The tiller post of a walk-behind machine is a 50 mm square steel tube with 3 mm walls. Two M10 bolts hold it between a pair of foot plates. Tightening them on the hollow tube would crush it, so each bolt needs a support inside.

- Datum: the post's axis. The foot plates' inner faces are 26 mm from it on each side.
- The bolts cross the post 18 and 52 mm above its lower end. The post can be drilled to suit.
- A push at the handle loads each bolt crosswise with about 4 kN.
- The support must stay in the post when the bolts are out.
- The post is painted; the clamped faces must not rely on paint.
- Rain and vibration
- 120 a year

A turned sleeve right through the post carries the clamping force from plate to plate. It is 52 mm long, the full distance between the plates, so it stands 1 mm proud of the 50 mm post on both sides. The plates then clamp solid metal, not paint or thin wall.

The bore is 11 mm for an M10 bolt, the outside 21.8 mm. Both outer ends have a 3.5 mm chamfer, which reaches 2.5 mm below the post's surface. The weld lies in that groove, so it can stay below the clamped face and holds the sleeve when the bolts are out.

The price is a small end face: a ring from 11.6 to 14.8 mm, or 66 mm². S235 yields there at about 15 kN, so the bolts are tightened to less than that. The steel welds readily to the post. The end faces are masked for painting.

The model, in build123d:

```python
"""Post sleeve. Welded through the post in its chamfers. It stands proud on both sides, so that the bolts clamp solid metal.
The bolt's axis is z; z = 0 is one end of the sleeve, and the post's axis crosses at z = 26."""

from build123d import *

WELD_GAP = 0.2
LEAD_IN = 0.8
CLEAR = {3: 3.4, 4: 4.5, 5: 5.5, 6: 6.6, 8: 9, 10: 11, 12: 13.5}
TILLER_HUB_D = 52  # the feet stand so far apart, and clear the painted post
POST_SLEEVE_D = 22
Z = Vector(0, 0, 1)


def rod(diameter, start, way, length, mode=Mode.ADD):
    add(Solid.make_cylinder(diameter / 2, length, Plane(start, z_dir=way)), mode=mode)


def step(diameter, low, high, mode=Mode.ADD):
    """A turned step on the z axis."""
    rod(diameter, (0, 0, low), Z, high - low, mode)


def rims(part, *circles):
    """The part's circles (diameter, z) on the z axis."""
    edges = part.edges().filter_by(GeomType.CIRCLE)
    return [e for e in edges for d, z in circles if abs(2 * e.radius - d) < 0.01 and (e.arc_center - Z * z).length < 0.01]


def lead_in(part, *circles, size=LEAD_IN):
    chamfer(rims(part, *circles), size)


outside = POST_SLEEVE_D - WELD_GAP
with BuildPart() as tube:
    step(outside, 0, TILLER_HUB_D)
    step(CLEAR[10], 0, TILLER_HUB_D, Mode.SUBTRACT)
    lead_in(tube, (outside, 0), (outside, TILLER_HUB_D), size=3.5)
    lead_in(tube, (CLEAR[10], 0), (CLEAR[10], TILLER_HUB_D), size=0.3)

result = tube.part
```
